On a robot's drive wheel, an M6 button-head screw in the axle's end has to draw the hub inward against a bearing. The hub's bore is 17 mm and the axle ends 1 mm below the hub's flat outer face, so the screw needs something to bear on. That face is flat out to 82 mm diameter and has six M4 threads, 8 mm deep, on a 32 mm circle. The screw pulls with about 2 kN, and cornering adds at most 135 N. The part sits behind the robot's side skirt, which hides most of it, and is used indoors. 600 are needed each year.

The screw's pull must cross from its head, about 10.5 mm wide, to the rim of a 17 mm bore. A flat disc does this, and the 1 mm gap over the axle's end makes sure that it presses on the hub and not on the axle.

I use 3 mm S235. The ring between head and bore is only about 3 mm wide, so 2 kN bends it with roughly 100 MPa, less than half of yield.

The disc is 52 mm across. It has a 6.6 mm hole in the middle and six of 4.5 mm on the 32 mm circle, all cut by the laser in one go. M4 × 8 screws then reach 5 mm into the hub. Tumbling takes off the burrs, and zinc plating is enough against rust indoors.

The model, in CadQuery:

```python
"""Hub cap. The axle's screw bears on it and draws the hub against the bearing."""

import cadquery as cq

HUB_CAP_D = 52
HUB_CAP_T = 3

result = (
    cq.Workplane("XY")
    .circle(HUB_CAP_D / 2)
    .circle(6.6 / 2)
    .extrude(HUB_CAP_T)
    .faces(">Z")
    .workplane(origin=(0, 0, HUB_CAP_T))
    .polarArray(16, 30, 360, 6)
    .hole(4.5)
)
```
